End plate for a carriage that slides inside fixed covers. It holds the end of a pleated bellows. Datum: beam centre, y rearward, z up, in mm.

- Carriage end: M4 threads at (-98, -130), (-98, 40), (-40, 159) and (50, 159). Its opening for the beam spans y -91 to 91, up to z 151.
- The bellows section is an angle, 18 deep: front face at y -124, top at z 228, rear edge at y 180.
- Fixed covers to clear by 4: floor at z -193.5; front lip with inner face at y -124.5 and top at z -165; rear ledge at z 210, from y 166 back to an upright wall at y 182.
- A 40 mm buffer strikes at (-35, 188) with 580 N. A mast on the carriage stands directly behind that spot.
- The same piece should fit both ends. 400 a year.

The plate mainly gives the bellows a seat, and the mast behind it takes the buffer's blow. Thin sheet is therefore enough: 3 mm 5052, laser cut. Being flat, with plain holes, it fits either end.

Its outline is an angle like the bellows. The front strip starts at y -124 and the top strip ends at z 228, so both back the 18 mm pleats, except where they must clear the fixed covers. The inner edge follows the carriage opening and leaves the beam free.

At the bottom, the corner steps back to y -120.5 below z -161, passing the lip with 4 mm to spare. The lower edge at z -189.5 clears the floor by the same amount. At the rear, the underside rises to z 214 over the ledge.

Four 4.5 mm holes take M4 screws.

The model, in FreeCAD:

```python
"""Cheek."""

import FreeCAD as App
import Part
from FreeCAD import Vector

RIGHT = Vector(1, 0, 0)
CLEAR = {3: 3.4, 4: 4.5, 5: 5.5, 6: 6.6, 8: 9, 10: 11, 12: 13.5}
SHEET = 1.5  # all covers
RUN_GAP = 4  # between a moving piece and the covers that it passes

PLEAT = 18
PAD_T, PAD_GAP, WALL = 16, 5, 16
OUTER = PAD_T + PAD_GAP + WALL
BEAM_W = 140
BEAM_H = 260
COVER_Y, COVER_Z, LIP_H = (-126, 275), (-195, 230), 30
X_BELLOWS_REAR = 180
CARRIAGE_Y, CARRIAGE_Z = BEAM_W / 2 + OUTER, BEAM_H / 2 + OUTER
CHEEK_T = 3
CHEEK_SCREWS = [(-CARRIAGE_Y + 9, -130), (-CARRIAGE_Y + 9, 40), (-40, CARRIAGE_Z - 8), (50, CARRIAGE_Z - 8)]

front, top, rear = COVER_Y[0] + 2, COVER_Z[1] - 2, X_BELLOWS_REAR - RUN_GAP
low, lip, ledge = COVER_Z[0] + SHEET + RUN_GAP, (COVER_Y[0] + SHEET + RUN_GAP, COVER_Z[0] + LIP_H + RUN_GAP), top - PLEAT + RUN_GAP

# the bellows end on it; it keeps clear of the tray, its lip and the rear cover's ledge
corner = (WALL - CARRIAGE_Y, CARRIAGE_Z - WALL)
points = [(front, lip[1]), lip, (lip[0], low), (WALL - CARRIAGE_Y, low), corner, (CARRIAGE_Y - WALL, CARRIAGE_Z - WALL),
          (CARRIAGE_Y + 30, ledge), (rear, ledge), (rear, top), (front, top)]
profile = Part.makePolygon([Vector(-CHEEK_T / 2, y, z) for y, z in points + points[:1]])
cheek = Part.Face(profile).extrude(RIGHT * CHEEK_T)
cheek = cheek.makeFillet(6, [e for e in cheek.Edges if e.CenterOfMass.distanceToPoint(Vector(0, *corner)) < 0.01])

holes = [Part.makeCylinder(CLEAR[4] / 2, CHEEK_T, Vector(-CHEEK_T / 2, y, z), RIGHT) for y, z in CHEEK_SCREWS]
cheek = cheek.cut(holes)

result = cheek
Part.show(result)
```
